In the flooded tail of an underwater vehicle, 0.75 mm optical fibre peels off the outside of a wound pack. This part covers the pack and leads the fibre to the axis. Heights are from the bulkhead's face.

- Pack: 112 mm in diameter, from 24 to 144.
- Its bobbin has a loose flange, 117.4 mm across, from 20 to 24, with an edge notch 8.6 mm wide reaching in to radius 56.7. The part must hold the flange down and stop it turning.
- Bulkhead: two M4 threads, 70 mm either side of the axis.
- Four thruster heads, 58 mm across and 16 high with their screws, stand on the diagonals at radius 82. From the middle of each a shaft runs on aft, with fittings up to 20 mm across.
- The tail's inner wall has radius 80 at 121, narrowing straight to 28 at 220.
- The fibre leaves on the axis at about 220.
- Water must get in and out. 20 a year.

This is a thin closed funnel with a lip inside, at twenty a year, so I sinter it from PA12 in one piece.

The wall is 2 mm thick on a 118 mm bore, which gives the fibre 3 mm round the pack, and 1.5 mm beside the lip. The flange has 0.3 mm of play to each side, so the pack can close that 1.5 mm to 1.2 mm. A lip 2 mm deep would leave only 0.7 mm, too little for a 0.75 mm fibre; at 1.5 mm it still covers the flange by at least 0.9 mm. The key is 2 mm deep, which leaves at most 0.6 mm open in the notch, too narrow for the fibre; its top is at 24, level with the flange, so that it doesn't stand beside the pack. From 150 the wall closes in a cone to a 10 mm outlet at 220, and stays inside the tail's taper. The fibre turns by up to 36° at the outlet, where a sharp inner edge would wear its jacket. So a curve of 10 mm radius leads the cone into a short throat, whose far edge is rounded by 1 mm; the wall thickens to 6 mm there to hold the curve.

The skirt starts at height 20, above the thruster heads. Only two lugs, 14 mm wide, go down between them to the bulkhead; they are 27 mm high, with a 4.5 mm hole each. A lip 1.5 mm deep lies 0.4 mm above the bobbin's flange and holds it down. That gap is narrower than the fibre, which so can't catch under the lip, and the upper side slopes, so that slack has no ledge to lie on. An 8 mm key enters the flange's notch. Four 8 mm holes in the wall let the water through.

CAD program (FreeCAD, mm):

```python
"""Fibre shroud."""

import FreeCAD as App
import Part
from FreeCAD import Vector
from math import atan2, cos, radians, sin, tan

CLEAR = {3: 3.4, 4: 4.5, 5: 5.5, 6: 6.6, 8: 9}  # ISO 273 medium
PACK_Z = 20
SHROUD_D, SHROUD_L, FUNNEL_L, SHROUD_LUG, SHROUD_LEG = 122, 130, 70, 70, 27
SHROUD_WALL = 2
SHROUD_LIP = 1.5
BOBBIN_KEY = 8
KEY_DEPTH = 2  # deeper than the lip, so that the fibre can't enter the notch
THROAT_L, THROAT_CURVE, THROAT_EDGE = 5, 10, 1  # the fibre turns over the curve

QUARTERS = (0, 90, 180, 270)
UP = Vector(0, 0, 1)

SHROUD_SCREWS = [(SHROUD_LUG, 0), (-SHROUD_LUG, 0)]
BOBBIN_T = 4
SHROUD_BORE = SHROUD_D - 2 * SHROUD_WALL


def make_lugs(r):
    x, y = SHROUD_LUG, 7
    slot = Part.Wire([
        Part.LineSegment(Vector(-x, -y, 0), Vector(x, -y, 0)).toShape(),
        Part.Arc(Vector(x, -y, 0), Vector(x + y, 0, 0), Vector(x, y, 0)).toShape(),
        Part.LineSegment(Vector(x, y, 0), Vector(-x, y, 0)).toShape(),
        Part.Arc(Vector(-x, y, 0), Vector(-x - y, 0, 0), Vector(-x, -y, 0)).toShape(),
    ])
    core = Part.makeCylinder(r - 1, SHROUD_LEG + 2, Vector(0, 0, -1))
    core.rotate(Vector(0, 0, 0), UP, 90)  # seam clear of the lugs
    return Part.Face(slot).extrude(Vector(0, 0, SHROUD_LEG)).cut(core)


def make_tube(r, bore):
    step, knee = PACK_Z + BOBBIN_T + 0.4, PACK_Z + SHROUD_L
    end, throat = (5, knee + FUNNEL_L), (5, knee + FUNNEL_L - THROAT_L)
    lip = [(bore, step + 2 * SHROUD_LIP), (bore - SHROUD_LIP, step + SHROUD_LIP), (bore - SHROUD_LIP, step), (bore, step)]

    # the throat's curve, tangent to the bore and to the funnel
    turn = atan2(bore - throat[0], throat[1] - (knee - 1))
    cx, cz = throat[0] + THROAT_CURVE, throat[1] + THROAT_CURVE * tan(turn / 2)
    curve = [Vector(cx - THROAT_CURVE * cos(a), 0, cz - THROAT_CURVE * sin(a)) for a in (0, turn / 2, turn)]

    # the rounded edge at the end
    ex, ez = end[0] + THROAT_EDGE, end[1] - THROAT_EDGE
    edge = [Vector(ex - THROAT_EDGE * cos(a), 0, ez + THROAT_EDGE * sin(a)) for a in (radians(90), radians(45), 0)]

    points = [(bore, knee - 1), *lip, (bore, PACK_Z), (r, PACK_Z), (r, knee), (9, knee + FUNNEL_L)]
    outline = Part.makePolygon([curve[2]] + [Vector(x, 0, z) for x, z in points] + [edge[0]])
    profile = Part.Wire(outline.Edges + [
        Part.Arc(*edge).toShape(),
        Part.LineSegment(edge[2], curve[0]).toShape(),
        Part.Arc(*curve).toShape(),
    ])
    tube = Part.Face(profile).revolve(Vector(0, 0, 0), UP, 360)
    tube.rotate(Vector(0, 0, 0), UP, 45)  # seam clear of the lugs, key and holes
    return tube


def make_fibre_shroud():
    r, bore = SHROUD_D / 2, SHROUD_BORE / 2
    key = Part.makeBox(2 * KEY_DEPTH, BOBBIN_KEY, BOBBIN_T, Vector(bore - KEY_DEPTH, -BOBBIN_KEY / 2, PACK_Z))
    shroud = make_tube(r, bore).multiFuse([make_lugs(r), key]).removeSplitter()

    for x, y in SHROUD_SCREWS:
        shroud = shroud.cut(Part.makeCylinder(CLEAR[4] / 2, SHROUD_LEG + 2, Vector(x, y, -1)))
    for a in QUARTERS:
        out = Vector(cos(radians(a)), sin(radians(a)), 0)
        start = out * (bore - 1) + Vector(0, 0, PACK_Z + 24)
        shroud = shroud.cut(Part.makeCylinder(8 / 2, SHROUD_WALL + 2, start, out))
    return shroud


result = make_fibre_shroud()
Part.show(result)
```
